One side of the painting arm's upper arm is open, and a belt drive runs in it. Design the cover.

Datum: elbow axis, on the casting's flat rim; x forward, z up. Seen from outside the arm, x points to the right. The rim's outer edge is a chain of circles joined by tangents, given as (x, z, radius), negative for a hollow: (0, 0, 65), (18, −130, 130), (−60, −212, 20), (−18.5, −202, 24), (226, −190, −220). M3 threads, 9.5 mm deep, are at (25, 52), (−56, 16), (−105, −128), (−62, −225), (−2, −196), (24, −79).

The pulleys are up to 55 mm across, at (0, 0) and (−50, −163), and stand up to 33 mm above the rim. Under the one at (0, 0) lies a reducer 90 mm across, which stands 20.5 mm above the rim with its screw heads. A 1.5 mm sponge strip on the rim must be pressed to 1 mm and no further; it has 6.3 mm holes round the threads. Paint mist settles on the cover, a fabric sleeve slides over it, and it is wiped with thinner. We build 200 a year.

The cover needs a rounded shell with firm stops at six screws. A thermoformed shell would need its pillars glued in, so it is moulded in ABS. Everything draws one way, and a two-plate tool is enough. Gloss two-pack polyurethane keeps the thinner off the ABS.

The shell is 39 mm high and rounds inward by 23 mm to its top, so that the sleeve slides over it. The screw holes break out through the rounding, where plain edges would be sharp lips of about 20° to 30°, which can catch the sleeve and hold little lacquer against the thinner. So the holes' mouths are rounded to 0.5 mm. Its ceiling lies 35.5 mm above the rim, 2.5 mm clear of the pulleys. Walls are 3 mm. The flat top would be 4.5 mm thick, so a panel is sunk 1.5 mm into it, which leaves 3 mm.

A pillar stands under each screw. Its 6 mm foot reaches 1 mm below the edge and lands on the casting, and that sets the sponge's squeeze. The heads sit deep in the pillars, 12 mm above the edge, so M3 × 20 screws have 7 mm in the thread. One pillar stands close to the wall and is joined to it by a web.

The model, in build123d:

```python
"""Arm cover. x is forward and y is up (the brief's z); z points out of the arm, from the cover's edge, 1 mm above the casting's rim."""

import functools
import math
from build123d import *

UP, DOWN = Vector(0, 0, 1), Vector(0, 0, -1)
FAR = Vector(0, 1, 0)
FRONT = Vector(1, 0, 0)
DRAFT = 1.5
SQUEEZED = 1


def frame(at, way):
    return Plane(at, x_dir=FAR if abs(way.X) > 0.1 else FRONT, z_dir=way)


ARM_LINE = [(0, 0, 65), (18, -130, 130), (-60, -212, 20), (-18.5, -202, 24), (226, -190, -220)]
ARM_SCREWS = [(25, 52), (-56, 16), (-105, -128), (-62, -225), (-2, -196), (24, -79)]
EAR = 5
COVER_WALL = 3
PANEL_DEPTH = 1.5
COVER_BORE = 6
CROWN = [(0, 0), (0.06, 0.3), (0.21, 0.58), (0.45, 0.82), (0.73, 0.955), (1, 1)]  # shares of inset and height
ARM_CROWN = (23, 39)
ARM_WEBS = [(0.5, -196.5)]
COVER_SEAT, COVER_HOLE, COVER_FOOT = 12, 3.4, 6
COVER_LIP = 0.5  # radius round the bores' mouths, for the sleeve and the lacquer


def outline(circles, inset=0.0, least=3):
    """The chain of arcs and tangents round the circles, moved inward by inset."""
    normals = []
    for (x0, y0, r0), (x1, y1, r1) in zip(circles, circles[1:] + circles[:1]):
        turn = math.atan2(y1 - y0, x1 - x0) - math.acos((r0 - r1) / math.hypot(x1 - x0, y1 - y0))
        normals.append(Vector(math.cos(turn), math.sin(turn)))
    arcs = []
    for (x, y, r), a, b in zip(circles, normals[-1:] + normals, normals):
        sense = math.copysign(1, r)
        sweep = sense * ((sense * (math.atan2(b.Y, b.X) - math.atan2(a.Y, a.X))) % math.tau)
        middle = a.rotate(Axis.Z, math.degrees(sweep / 2))
        radius = max(r - inset, least) if r > 0 else r - inset
        centre = Vector(x, y) - middle * (round(radius - r + inset, 6) / math.cos(sweep / 2))
        arcs.append([centre + n * radius for n in (a, middle, b)])
    return Wire([e for here, after in zip(arcs, arcs[1:] + arcs[:1]) for e in (Edge.make_three_point_arc(*here), Edge.make_line(here[2], after[0]))])


def taper(length):
    return length * math.tan(math.radians(DRAFT))


def boss(at, way, d, length):
    """A drafted round, d across at its far end."""
    return Solid.make_cone(d / 2 + taper(length), d / 2, length, frame(at, way))


def cut(*solids):
    add(list(solids), mode=Mode.SUBTRACT)


def cover_pins(screws):
    return [boss(Vector(x, y, -SQUEEZED), UP, COVER_HOLE, COVER_SEAT + SQUEEZED) for x, y in screws]


def cover_feet(screws):
    return [boss(Vector(x, y, 0), DOWN, COVER_FOOT, SQUEEZED) for x, y in screws]


def cover(circles, screws, crown, panels=None, top=None, webs=()):
    """A crowned shell standing on z = 0, with a sunk panel and a pillar under each screw, whose foot passes the gasket and stands on the casting."""
    inset, height = crown
    lines = [[(x + i * (u - x), y + i * (v - y), r) for (x, y, r), (u, v, _) in zip(circles, top or circles)] for i, _ in CROWN]
    with BuildPart() as room:
        inner = height - PANEL_DEPTH - COVER_WALL
        add(Solid.make_loft([Plane.XY.offset(h * inner) * outline(line, COVER_WALL + i * (inset - 4)) for line, (i, h) in zip(lines, CROWN)]))
        cut(*(boss(Vector(x, y, height), DOWN, 2 * EAR - 1, height + 1) for x, y in (*screws, *webs)))
    with BuildPart() as part:
        add(Solid.make_loft([Plane.XY.offset(h * height) * outline(line, i * inset) for line, (i, h) in zip(lines, CROWN)]))
        cut(room.part)
        add(cover_feet(screws))
        for line, edge in [(p, 0) for p in panels] if panels else [(lines[-1], inset + 1)]:
            cut(Solid.make_loft([Plane.XY.offset(height + h) * outline(line, edge + i) for i, h in ((-1, 0.75), (2, -PANEL_DEPTH))]))
        cut(*cover_pins(screws), *(boss(Vector(x, y, height + 1), DOWN, COVER_BORE, height + 1 - COVER_SEAT) for x, y in screws))
        # the mouths are the only edges above the screws' seats that start so near a screw's axis
        mouths = [e for e in part.edges() for x, y in screws if min((e @ 0).Z, (e @ 1).Z) > COVER_SEAT + 1 and math.hypot((e @ 0).X - x, (e @ 0).Y - y) < COVER_BORE / 2 + 1]
        fillet(mouths, COVER_LIP)
    return part.part


@functools.cache
def make_arm_cover():
    return cover(ARM_LINE, ARM_SCREWS, ARM_CROWN, webs=ARM_WEBS)


result = make_arm_cover()
```
